Please design the fixed half of a centrifuge's lid hinge. All distances are from the hinge axis, an 8 mm pin.

- **Chassis:** the rear plate's outer face is 15.5 mm in front. Its M5 nuts sit 64 mm either side of centre, 19 and 59 mm below.
- **Case:** its rear face is 12 mm in front. A notch leaves room for the hinge; its top edge is 3 mm below the axis and 164 mm wide.
- **Along the pin:** a spring sleeve fills the middle 153 mm. The lid's ears begin 81.9 mm from centre, with a 1.6 mm washer inside each.
- **Springs:** two legs point forward and end 15.2 mm in front, their undersides 7.75 mm below. They need a rest. Each spring gives 1.63 N m with the lid closed.
- **Lid:** its flat underside passes 12 mm from the axis and runs 14 mm behind it. It must stop at 80° open.
- **Earth:** room for an M4 stud.

A leaning hand may put 100 N on one end of the pin. The hinge is outside the case, where hands touch it and ethanol wipes it. Quantity: 3,000 a year.

One channel does all the jobs: a web on the chassis, and two ears for the pin. It is laser cut from 3 mm galvanised DX51D and bent. That isn't good enough as it stands: the cut edges are bare steel, too thick at 3 mm for the zinc beside them to protect, and they will rust where hands and wet wipes reach them. Before it is made, the sheet must change to plain 3 mm mild steel S235, zinc plated to 8 µm after bending and tumbling.

The ears' outer faces are 160 mm apart, which leaves 0.3 mm of play at each washer. Inside they leave 0.5 mm at each end of the sleeve. The pin holes are 8.2 mm. With 100 N on one ear, bearing pressure is 100 / (8 × 3) = 4 MPa.

The web's top edge lies 7.75 mm below the axis, just where the spring legs need a rest. Each leg presses on it with up to 1,630 / 12.5 = 130 N.

The ears' rear edges are the lid's stop. They slant to lie in the plane that the lid's underside reaches at 80°, and each meets it over 11 mm. The ears' top corners are rounded to 7 mm and the part is tumbled, because hands reach it. A 4 mm hole in the web takes the earth stud.

The model, in CadQuery:

```python
"""Hinge bracket. The open lid's plate lies against the ears' slanted rear edges; the springs bear on the web's top edge.
Drawn in the machine's place: x across, y to the rear, z up; the hinge axis lies at y = 327, z = 205."""

import math

import cadquery as cq

SIDES = (-1, 1)
FAR = 400  # beyond every piece
WALL = 3
HALF = 148
REAR_Y = 315
PLATE = 3
BACK_Y = REAR_Y - WALL - 0.5
LID_Z = 217
LID_OPEN = 80
HINGE_Y = 327
HINGE_Z = 205
HINGE_D = 8
EAR_X = 80
HINGE_BOLTS = [(s * 64, z) for z in (146, 186) for s in SIDES]
COIL_WIRE = 2.5
COIL_R = 6.5
EARTHS = {"hinge": (25, 172)}


def across(points, half=FAR, rounds=()):
    """A side outline (y, z) run across the machine; rounds: (corner number, radius)."""
    prism = cq.Workplane("YZ", origin=(-half, 0, 0)).polyline(points).close().extrude(2 * half)
    for corner, radius in rounds:
        prism = prism.edges("|X").edges(cq.selectors.NearestToPointSelector((0, *points[corner]))).fillet(radius)
    return prism


def upright(y):
    """The plane x, z at y; its normal points to the front."""
    return cq.Workplane("XZ", origin=(0, y, 0))


top, foot = HINGE_Z - COIL_R - COIL_WIRE / 2, HINGE_BOLTS[0][1] - 8
tilt, rise = math.radians(LID_OPEN), LID_Z - HINGE_Z
stop = [(HINGE_Y + along * math.cos(tilt) + rise * math.sin(tilt),
         HINGE_Z - along * math.sin(tilt) + rise * math.cos(tilt)) for along in (17, 3)]
outline = [(0, foot), (BACK_Y + 14, foot), *stop, (HINGE_Y + 7, HINGE_Z + 9.5), (HINGE_Y - 8, HINGE_Z + 9.5), (HINGE_Y - 9, top), (0, top)]

# Sheet bent to an inside radius of one thickness
inside = (
    cq.Workplane("XY", origin=(0, BACK_Y + PLATE, foot))
    .box(2 * (EAR_X - PLATE), FAR - BACK_Y, LID_Z - foot, centered=(True, False, False))
    .edges("|Z and <Y").fillet(PLATE)
)
bracket = (
    cq.Workplane("XY", origin=(0, BACK_Y, foot))
    .box(2 * EAR_X, FAR - BACK_Y, LID_Z - foot, centered=(True, False, False))
    .edges("|Z and <Y").fillet(2 * PLATE)
    .cut(inside)
    .intersect(across(outline, rounds=[(2, 3), (4, 7), (5, 7)]))
)

bolt_holes = upright(BACK_Y).pushPoints(HINGE_BOLTS).circle(5.5 / 2).extrude(-2 * PLATE)
stud_hole = upright(BACK_Y).pushPoints([EARTHS["hinge"]]).circle(4 / 2).extrude(-2 * PLATE)
pin_hole = cq.Workplane("YZ").center(HINGE_Y, HINGE_Z).circle((HINGE_D + 0.2) / 2).extrude(HALF, both=True)

result = bracket.cut(bolt_holes).cut(stud_hole).cut(pin_hole)
```
